Cables in our booth come through sheet metal at right angles and then turn to run along it. Design the small support that they are tied to after the turn.

The thickest single cable is 8 across and must not be bent tighter than a radius of 24. Bundles go up to 11.5. The cable's underside should therefore lie 28 above the sheet, and an ordinary cable tie must pass between support and sheet.

The sheet is 1 mm stainless 304. Its other side is often visible or in clean air, so nothing may come through it. Supports sit up to 300 apart; each carries less than 1 N of cable, and the tug of a fitter pulling a tie tight. Some stand in a shaft 128 deep.

Fifteen go into a booth, 4,500 a year.

At 4,500 a year a small progressive tool pays, so this is a stamping: strip of 1.0 stainless 304, 10 wide, bent into a bridge with two feet.

The crown's top is 28 above the sheet, as the cable's bend asks. It is 30 long, so the cable lies along it and can't rock, and the tie goes round both through a gap 28 long and 27 high.

Nothing may pierce the sheet, so the feet are spot-welded. They reach out 12 on each side, where an electrode can get at them from above; turned inward, they would lie under the crown. Like metal on like metal, both 1 mm thick, welds easily.

Overall it is 54 long. Two upright legs are stiff enough for a tie pulled by hand, and one shape serves every cable size up to the thickest bundle.

The part in build123d (millimetres):

```python
"""Tall tie bridge."""

from build123d import *

T = 1
FLAT, TALL = "Tie bridge", "Tall tie bridge"  # the tall one keeps a thick cable a bend's radius off the sheet
BRIDGES, BRIDGE_W, BRIDGE_FOOT = {FLAT: (16, 7), TALL: (30, 28)}, 10, 12  # span and height


def folded(points, t, plane=Plane.XY, radii=None):
    """Section of bent sheet: one face follows the points, the metal lies on their left, inside radii are t unless given."""
    face = [Vector(p) for p in points]
    ways = [(b - a).normalized() for a, b in zip(face, face[1:])]
    left = [Vector(-w.Y, w.X) for w in (ways[0], *ways, ways[-1])]
    back = [p + (a + b) * t / (1 + a.dot(b)) for p, a, b in zip(face, left, left[1:])]
    with BuildSketch(plane) as section:
        with BuildLine():
            for side, corners in ((1, face), (-1, back)):
                at = corners[0]
                for corner, a, b, r in zip(corners[1:], ways, ways[1:], radii or [t] * len(ways)):
                    turn = a.cross(b).Z
                    reach = (r + t if turn * side > 0 else r) * abs(turn) / (1 + a.dot(b))
                    Line(at, corner - a * reach)
                    at = TangentArc(corner - a * reach, corner + b * reach, tangent=a) @ 1
                Line(at, corners[-1])
            Line(face[0], back[0])
            Line(face[-1], back[-1])
        make_face()
    return section.sketch


def tie_bridge(span, high):
    """A strip along x, spot welded by its feet to the sheet at z = 0; the cable lies along its crown, and the tie passes under it."""
    half = span / 2
    points = [(half + BRIDGE_FOOT, T), (half, T), (half, high), (-half, high), (-half, T), (-half - BRIDGE_FOOT, T)]
    with BuildPart() as bridge:
        extrude(folded(points, T, Plane.XZ), BRIDGE_W / 2, both=True)
    return bridge.part


result = tie_bridge(*BRIDGES[TALL])
```
